This plate is the fixed foot of a six-legged positioner, indoors on a table with M6 threads on a 25 mm grid; 100 a year. From its centre, six 36 mm feet stand at 122 mm radius, 46° either side of −y and of the axes 120° from it, each pushing or pulling 600 N, with 2.5 mm dowels at its middle and 10 mm off, on a line 38.3° from the radius, away from its axis, and two M4 threads 27 mm apart square to that line. A cover with a 151.9 mm pilot and M3 threads every 60° from +x at 81 mm radius roofs a 146 mm circuit board, which leaves downward past a 1.5 mm lid, 171 mm across, held by M3 screws every 90° from 45° off +x at 81 mm radius; three stacked ribbons, 49 mm wide together, pass under the cover's 2 mm deep pilot to a connector box with M3 threads at (±44, −117), below a lid screwed at (±33.5, −100). An earth lead is held by an M4 screw at (56, −115).

Six feet, a board and a ribbon way in one plate call for milling from both sides, in aluminium 6061-T6, nickel plated. The plate is 280 mm across, which just holds feet of 36 mm on their circle.

Thickness follows from the foot screws. They come from below, with 6 mm of metal under their heads and 8 mm deep bores that sink them clear of the table, so 14 mm in all.

A 152 mm well takes the cover's pilot and lets the board out. Below it, a rebate 172 mm across and 3.5 mm deep holds the lid and leaves a ledge for both sets of M3 screws. The ribbon channel is 58 mm wide and 9 mm deep, so 7 mm stays free under the pilot.

Six counterbored M6 holes fall on the table's grid, at (±50, −100), (±125, 0) and (±75, 100). The rim is cut flat 127 mm from the centre, under the connector box.

The part in build123d (millimetres):

```python
"""Base plate."""

import math
from build123d import *

CORE = {2: 1.6, 2.5: 2.05, 3: 2.5, 4: 3.3, 6: 5, 8: 6.8}
CLEAR = {2: 2.4, 2.5: 2.9, 3: 3.4, 4: 4.5, 6: 6.6}
LEAD_IN = 0.3
M3_BLIND = (6, 8)  # depth of thread and of drill
FOOT_CIRCLE, FOOT_ANGLE = 122, 46  # lower joint centres, either side of three axes
HEAD_SIDE, HEAD_OUT, HEAD_TURN = 25, 78.5, 11  # upper joint centres, and the turn of their yokes
HEIGHT = 190
BASE_D = 280
BASE_T = 14
BASE_FLAT = 127
MOUNT_HOLES = [(side * x, y) for x, y in ((50, -100), (125, 0), (75, 100)) for side in (1, -1)]  # M6 on a 25 mm breadboard grid
MOUNT_BORE_D, MOUNT_BORE_DEPTH = 11, 7
EARTH_AT = (56, -115)  # M4 for the earth lead
WELL_D, REBATE_D, REBATE_DEPTH = 152, 172, 3.5
CHANNEL_W, CHANNEL_END, CHANNEL_R, CHANNEL_DEPTH = 58, 122, 8, 9
DOME_SCREW_CIRCLE = 81
UNDER_BORE = (6, 7)
LID_SCREW = (33.5, -100)
BOX_SCREW = (44, -117)
UNDER_GRIP = 6  # metal under the heads of the screws that hold a yoke
PLATFORM_T = 12
M4_BLIND = (8, 9.5)
YOKE_BORE_D = 8
FOOT_PIN_H = 22
FOOT_SCREWS = 27
DOWEL_D = 2.5
DOWEL_HOLE_D = 2.52
CLOCK_AT = (10, 0)
CLOCK_HOLE = (2.7, 6)
DOWN = (Align.CENTER, Align.CENTER, Align.MAX)


def polar(radius, angle):
    return radius * math.cos(math.radians(angle)), radius * math.sin(math.radians(angle))


def under(z=0):
    """The face at height z that looks down; x stays x."""
    return Plane((0, 0, z), x_dir=(1, 0, 0), z_dir=(0, 0, -1))


class Strut:
    """The frames of one strut, from its two joint centres."""

    def __init__(self, turn, side):
        about = lambda *v: Vector(*v).rotate(Axis.Z, turn)
        out, across = polar(FOOT_CIRCLE, FOOT_ANGLE)
        self.low = about(side * across, -out, BASE_T + FOOT_PIN_H)
        self.high = about(side * HEAD_SIDE, -HEAD_OUT, HEIGHT - PLATFORM_T - FOOT_PIN_H)
        self.length, self.along = (self.high - self.low).length, (self.high - self.low).normalized()
        level = Vector(-self.along.X, -self.along.Y, 0).normalized()
        self.foot_axis = Vector(0, 0, 1).cross(level)
        self.motor_way = self.foot_axis.cross(self.along)
        cos, sin = polar(1, HEAD_TURN)
        head_level = about(side * cos, -sin, 0)
        self.head_axis = Vector(0, 0, 1).cross(head_level)
        self.swivel_axis = self.head_axis.cross(self.along).normalized()
        self.frame = Plane(self.low, self.motor_way, self.along).location
        self.foot = Plane(self.low - (0, 0, FOOT_PIN_H), level, (0, 0, 1)).location
        self.head = Plane(self.high + (0, 0, FOOT_PIN_H), -head_level, (0, 0, -1)).location
        self.swivel = Plane(self.low, self.swivel_axis, self.along).location
        self.upper_block = Plane(self.high, self.swivel_axis, self.swivel_axis.cross(self.head_axis)).location


STRUTS = [Strut(turn, side) for turn in (0, 120, 240) for side in (-1, 1)]


def spot(place, x=0, y=0, z=0):
    return (place * Pos(x, y, z)).position


def flat_spots(places, points):
    return [(spot(place, *point).X, spot(place, *point).Y) for place in places for point in points]


FOOT_SCREW_SPOTS = [(0, FOOT_SCREWS / 2), (0, -FOOT_SCREWS / 2)]
BASE_DOWELS, BASE_CLOCKS, BASE_YOKE_SCREWS = (flat_spots([s.foot for s in STRUTS], points) for points in ([(0, 0)], [CLOCK_AT], FOOT_SCREW_SPOTS))
DOME_SCREWS = [polar(DOME_SCREW_CIRCLE, 60 * k) for k in range(6)]
BOTTOM_SCREWS = [polar(DOME_SCREW_CIRCLE, 45 + 90 * k) for k in range(4)]
LID_SCREWS, BOX_SCREWS = ([(x, y), (-x, y)] for x, y in (LID_SCREW, BOX_SCREW))


def lead_in(d, size=LEAD_IN):
    Cone(d / 2 - 0.4, d / 2 + size, size + 0.4, align=DOWN, mode=Mode.SUBTRACT)


def bore(d, depth):
    Cylinder(d / 2, depth, align=DOWN, mode=Mode.SUBTRACT)


def tapped(d, thread, drilled):
    bore(d, thread)
    bore(CORE[d], drilled)


with BuildPart() as base:
    with BuildSketch():
        Circle(BASE_D / 2)
        split(bisect_by=Plane.XZ.offset(BASE_FLAT), keep=Keep.BOTTOM)
    extrude(amount=BASE_T)
    top = Plane.XY.offset(BASE_T)
    with Locations(top):  # the well
        bore(WELL_D, BASE_T)
        lead_in(WELL_D)
    with BuildSketch(top):  # the ribbons' channel
        with Locations((0, -CHANNEL_END / 2)):
            RectangleRounded(CHANNEL_W, CHANNEL_END, CHANNEL_R)
    extrude(amount=-CHANNEL_DEPTH, mode=Mode.SUBTRACT)
    with Locations(under()):  # takes the bottom lid
        bore(REBATE_D, REBATE_DEPTH)
    with Locations([Pos(x, y, REBATE_DEPTH) * Rot(180, 0, 0) for x, y in BOTTOM_SCREWS]):
        tapped(3, *M3_BLIND)
    with Locations(top):
        with Locations(MOUNT_HOLES):
            CounterBoreHole(CLEAR[6] / 2, MOUNT_BORE_D / 2, MOUNT_BORE_DEPTH)
            lead_in(MOUNT_BORE_D)
        with Locations(BASE_DOWELS):
            bore(DOWEL_HOLE_D, BASE_T)
            lead_in(DOWEL_D)
        with Locations(BASE_CLOCKS):
            bore(*CLOCK_HOLE)
            lead_in(CLOCK_HOLE[0])
        with Locations(LID_SCREWS):
            tapped(3, *M3_BLIND)
        with Locations(EARTH_AT):
            tapped(4, *M4_BLIND)
            lead_in(4)
    with Locations([Pos(x, y) * Rot(180, 0, 0) for x, y in BASE_YOKE_SCREWS]):
        CounterBoreHole(CLEAR[4] / 2, YOKE_BORE_D / 2, BASE_T - UNDER_GRIP)
    with Locations([Pos(x, y) * Rot(180, 0, 0) for x, y in DOME_SCREWS + BOX_SCREWS]):
        CounterBoreHole(CLEAR[3] / 2, UNDER_BORE[0] / 2, UNDER_BORE[1])

result = base.part
```
